A drone's satellite antenna needs a clear view of the sky, above a canopy that rises 77 mm over the deck. This part carries it on an ear of the deck plate, 26 mm wide, where one M4 screw comes up from below and reaches 9 mm in. The antenna is a disc of 64 mm and 45 g, with an M6 thread 11 mm deep in the middle of its flat underside. Allow for a sideways knock of 50 N at the top when people handle the aircraft, and for rain. Sixty are made a year.

I put the antenna's seat 88 mm above the deck, 11 mm over the canopy. A single turned piece of 6061 gives foot, stem, seat and stud with no joints between them.

The stem is 11 mm thick. A 50 N knock at the top makes 4.4 N·m at the foot. That is about 34 MPa beside the M4 thread, and some 800 N in the screw, which an M4 holds. The thread is 11 mm deep for a screw that reaches 9 mm.

At the top the stem opens at 45° into a 26 mm disc, so the antenna rests on a broad face and not on its stud. The M6 stud is 9 mm long and can't bottom in the 11 mm hole. A short relief at its root lets the antenna screw right down.

The model, in build123d:

```python
"""Antenna mast."""

from build123d import *

PITCH = {3: 0.5, 4: 0.7, 5: 0.8, 6: 1, 8: 1.25}  # ISO metric coarse
STANDOFF_THREAD = 11
MAST_D = 11
MAST_H = 88
MAST_DISC = 26
MAST_STUD = 9
HANGING = (Align.CENTER, Align.CENTER, Align.MAX)
FLIP = Rot(180, 0, 0)


def outline(corners, plane=Plane.XY):
    """A face through corners (u, v) or (u, v, radius)."""
    if sum(a[0] * b[1] - b[0] * a[1] for a, b in zip(corners, [*corners[1:], corners[0]])) < 0:
        corners = corners[::-1]
    with BuildSketch() as face:
        Polygon(*[c[:2] for c in corners], align=None)
        for u, v, radius in (c for c in corners if len(c) > 2):
            fillet(face.vertices().sort_by_distance((u, v, 0))[0], radius)
    return plane * face.sketch


def turned(profile, place=Location(), mode=Mode.ADD):
    """Revolves (radius, z) corners about the z of a place."""
    revolve(place * outline(profile, Plane.XZ), Axis(place), mode=mode)


def drill(places, d, depth):
    """Holes that go down the z of each place."""
    with Locations(*places):
        Cylinder(d / 2, depth, align=HANGING, mode=Mode.SUBTRACT)


def tap(places, d, depth):
    """Blind threads, with the core hole running on below them."""
    drill(places, d, depth)
    drill(places, d - PITCH[d], depth + 2 * PITCH[d])


r, top, tip = MAST_D / 2, MAST_DISC / 2, MAST_H + MAST_STUD
with BuildPart() as mast:
    turned([(0, 0), (r, 0), (r, MAST_H - 10), (top, MAST_H - 2.5), (top, MAST_H), (2.3, MAST_H), (2.3, MAST_H + 1.6), (3, MAST_H + 1.6), (3, tip - 0.7), (2.3, tip), (0, tip)])
    tap([FLIP], 4, STANDOFF_THREAD)

result = mast.part
```
